A floor cleaning robot must notice a stair before its drive wheels reach it. A small optical sensor looks down and outward through a hole in the deck; this part aims it.

1. Datum: a point on the deck's top, 145 mm above the floor, 240 mm ahead of the drive wheels' axles and 185 mm from the robot's middle; x points outward.
2. Two M4 screws enter the deck from above at x -32 and -14.
3. The sensor's rubber sleeve snaps into a 12 mm hole in a 3 mm wall. Its rim is 16 mm across.
4. Its face belongs at x 22.7, 16.5 mm above the deck, looking 36 degrees outward from the plumb line. It then sees the floor just outside the path of the tyre, whose outer side is 308 mm from the middle.
5. The sensor weighs a few grams; the aim must survive jolts and damp.
6. Make 600 a year; one shape should serve both sides.

The sleeve asks for a 3 mm wall, which settles the sheet. I laser-cut a strip of S235, 24 mm wide, and bend it once. A flat foot 40 mm long takes both screws in a row, and a tongue rises from it at 36 degrees. A sensor square to that tongue looks 36 degrees outward and meets the floor at 185 + 22.7 + 16.5 tan 36° + 145 tan 36° = 325 mm, which is 17 mm outside the tyre's path.

The hole lies 28 mm up the tongue, so the 16 mm rim stays clear of the bend. The tongue ends 13 mm beyond the hole's centre and leaves 7 mm of metal there and 6 at the sides. The strip is symmetrical, so turning it round serves the other side. It is tumbled to take off the burrs, then zinc plated.

CAD program (build123d, mm):

```python
"""Drop bracket. Aims a drop sensor outward through the deck."""

from math import atan2, cos, tan
from build123d import *

CLEAR = {3: 3.4, 4: 4.5, 5: 5.5, 6: 6.6, 8: 9}  # clearance holes, ISO 273 medium
DECK_T = 3
DROP_D = 12
DROP_TILT = 36
DROP_UP = 28
DROP_SCREWS = (-32, -14)
X, Y, Z = Vector(1, 0, 0), Vector(0, 1, 0), Vector(0, 0, 1)
FROM_LEFT = Plane.XZ  # sketches on it read (x, z)


def rounded(points, radii, shift=0.0, closed=False):
    """Lines and arcs through the points with rounded corners, shifted to the left of their direction."""
    pts = [Vector(*p) for p in points]
    legs = [(b - a).normalized() for a, b in zip(pts, pts[1:] + pts[:1])]
    left = [Vector(-d.Y, d.X) for d in legs]
    corners = range(len(pts)) if closed else range(1, len(pts) - 1)
    radii = radii if isinstance(radii, (list, tuple)) else [radii] * len(corners)
    runs = [] if closed else [[pts[0] + left[0] * shift]]
    for k, radius in zip(corners, radii):
        turn = atan2(legs[k - 1].cross(legs[k]).Z, legs[k - 1].dot(legs[k]))
        middle = (left[k - 1] + left[k]).normalized()
        corner, way = pts[k] + middle * (shift / cos(turn / 2)), 1 if turn > 0 else -1
        r = radius - way * shift if radius else 0
        reach = r * tan(abs(turn) / 2)
        runs.append([corner - legs[k - 1] * reach, corner + middle * (way * r * (1 / cos(turn / 2) - 1)), corner + legs[k] * reach] if r > 0 else [corner])
    runs.append(runs[0][:1] if closed else [pts[-1] + left[-2] * shift])
    edges = []
    for run, following in zip(runs, runs[1:]):
        if len(run) == 3:
            edges.append(Edge.make_three_point_arc(*run))
        if (following[0] - run[-1]).length > 1e-6:
            edges.append(Edge.make_line(run[-1], following[0]))
    return edges


def face_of(edges):
    face = Face(Wire(edges))
    return face if face.normal_at().Z > 0 else -face


def bent(points, t, r=None):
    """The section of a bent sheet: one face runs through the points, the metal lies to their left, r is the inside radius."""
    lefts = [(b[0] - a[0]) * (c[1] - b[1]) > (b[1] - a[1]) * (c[0] - b[0]) for a, b, c in zip(points, points[1:], points[2:])]
    radii = [(r or t) + t * left for left in lefts]
    one, other = rounded(points, radii), rounded(points, radii, t)
    return face_of([*one, *other, Edge.make_line(one[0] @ 0, other[0] @ 0), Edge.make_line(one[-1] @ 1, other[-1] @ 1)])


def at(origin, z_dir=Z, x_dir=None):
    """A place whose z points along z_dir."""
    z_dir = Vector(z_dir)
    return Plane(Vector(origin), x_dir=x_dir or (Y.cross(z_dir) if abs(z_dir.Y) < 0.9 else X), z_dir=z_dir).location


def drill(d, spots, way=Z, depth=12):
    """Holes in the piece being built, reaching depth to both sides of each spot."""
    with Locations(*[at(spot, way) for spot in spots]):
        Hole(d / 2, depth)


def drop_seat():
    """On a drop bracket, the place of its sensor; z points at the floor."""
    return Rot(0, -DROP_TILT, 0) * at((DROP_UP, 0, 0), -Z)


seat, tip = drop_seat(), (Rot(0, -DROP_TILT, 0) * Pos(DROP_UP + 13, 0, 0)).position
with BuildPart() as bracket:
    with BuildSketch(FROM_LEFT):
        add(bent([(DROP_SCREWS[0] - 8, 0), (0, 0), (tip.X, tip.Z)], DECK_T))
    extrude(amount=12, both=True)
    drill(CLEAR[4], [(x, 0, 0) for x in DROP_SCREWS])
    drill(DROP_D, [seat.position], Plane(seat).z_dir, 5)

result = bracket.part
```
